Design the screw that fastens a fan module to its chassis. Technicians turn it by finger, though some will use a slotted or cross screwdriver, up to 0.6 N·m.

It runs in a ferrule that stands 7.0 mm out of the front of a 0.8 mm ear. From its mouth the ferrule has a pocket 4.4 mm wide and 2.5 mm deep, then a lip 0.8 mm long, then a 3.4 mm throat to the ear's back. The lip is 3.1 mm wide when the screw goes in and is then crimped to 2.6 mm, which must trap the screw.

A spring, 3.3 mm inside, stands on the pocket's floor and pushes the head out. The chassis behind the ear has an M3 × 0.5 thread, and at least three turns must engage. Undone, the screw must not protrude behind the ear. 50,000 a year; indoor air.

The thread itself is the catch. It is 3 mm wide and the neck above it 2.2 mm, so the neck slides through the crimped 2.6 mm lip and the thread stops behind it. From the lip to the ear's back there are 4.5 mm. A thread of that length would end level with the ear when undone, and with ±0.1 mm on both thread and ferrule, its tip could stand 0.2 mm out behind. So the thread is 4.3 mm long, and at worst the tip is level.

A travel of 4.3 mm then puts 4.1 mm of screw into the chassis, 3.7 mm of it behind the point, or seven turns if the nut is that deep. The 11.9 mm length under the head follows from ferrule, travel and ear, less the 0.2 mm.

At 0.6 N·m the clamp force is about 1,000 N, or 260 MPa in the neck before torsion. So the screw is 23MnB4 steel, hardened to class 10.9 and zinc-plated.

The head is 7 mm wide, seats on the ferrule's mouth, and has a through slot and a cross. A smooth rim would give fingers too little grip, so it has a straight knurl of 0.5 mm pitch, 0.2 mm deep and rolled to 7 mm across. A 3 mm shoulder centres the spring. Blank and head are cold-headed, the neck is turned, and the thread rolled.

The part in FreeCAD (millimetres):

```python
"""Captive screw."""

import FreeCAD as App
import Part
from FreeCAD import Vector

SHEET = 0.8  # the ear's thickness
M3 = 3
FERRULE_LONG = 7
POCKET_DEEP = 2.5
CRIMP_WIDE = 0.8
HEAD_D, HEAD_HIGH, HEAD_ROUND, SHOULDER_D, SHOULDER_LONG, NECK_D, POINT = 7, 2.4, 0.6, 3, 1.5, 2.2, 0.4
SLOT_WIDE, SLOT_DEEP, CROSS, CROSS_DEEP = 1, 1, 4, 1.6
KNURL_COUNT, KNURL_DEEP = 44, 0.2  # straight, 0.5 pitch round the head's rim, for fingers
TRAVEL = 4.3
TIP_BACK = 0.2  # undone, the tip stays this far inside the ear's back, for the tolerances of thread and ferrule
HEAD_X = -FERRULE_LONG - TRAVEL
SCREW_LONG = SHEET - HEAD_X - TIP_BACK
THREAD_LONG = FERRULE_LONG + SHEET - POCKET_DEEP - CRIMP_WIDE - TIP_BACK  # more than enters the chassis: home, thread fills its hole from its face

AXIS = Vector(0, 0, 1)

head = Part.makeCylinder(HEAD_D / 2, HEAD_HIGH)
head = head.makeFillet(HEAD_ROUND, [e for e in head.Edges if e.BoundBox.ZMin > HEAD_HIGH / 2])
head = head.rotated(Vector(), AXIS, 180 / KNURL_COUNT)  # puts the rim's seam in a knurl

shoulder = Part.makeCylinder(SHOULDER_D / 2, SHOULDER_LONG, Vector(0, 0, -SHOULDER_LONG))
neck = Part.makeCylinder(
    NECK_D / 2, SCREW_LONG - SHOULDER_LONG - THREAD_LONG, Vector(0, 0, THREAD_LONG - SCREW_LONG)
)
thread = Part.makeCylinder(M3 / 2, THREAD_LONG - POINT, Vector(0, 0, POINT - SCREW_LONG))
point = Part.makeCone(M3 / 2 - POINT, M3 / 2, POINT, Vector(0, 0, -SCREW_LONG))
screw = head.multiFuse([shoulder, neck, thread, point])

rim = HEAD_D / 2
corners = [
    Vector(rim + KNURL_DEEP, 0, 0),
    Vector(rim, KNURL_DEEP, 0),
    Vector(rim - KNURL_DEEP, 0, 0),
    Vector(rim, -KNURL_DEEP, 0),
]
knurl = Part.Face(Part.makePolygon(corners + corners[:1])).extrude(Vector(0, 0, HEAD_HIGH))
knurls = [knurl.rotated(Vector(), AXIS, (i + 0.5) * 360 / KNURL_COUNT) for i in range(KNURL_COUNT)]
screw = screw.cut(knurls)


def slot(long, wide, deep):
    return Part.makeBox(long, wide, deep, Vector(-long / 2, -wide / 2, HEAD_HIGH - deep))


screw = screw.cut(slot(CROSS, SLOT_WIDE, CROSS_DEEP))
screw = screw.cut(slot(SLOT_WIDE, CROSS, CROSS_DEEP))
screw = screw.cut(slot(HEAD_D + 1, SLOT_WIDE, SLOT_DEEP))

result = screw.removeSplitter()
Part.show(result)
```
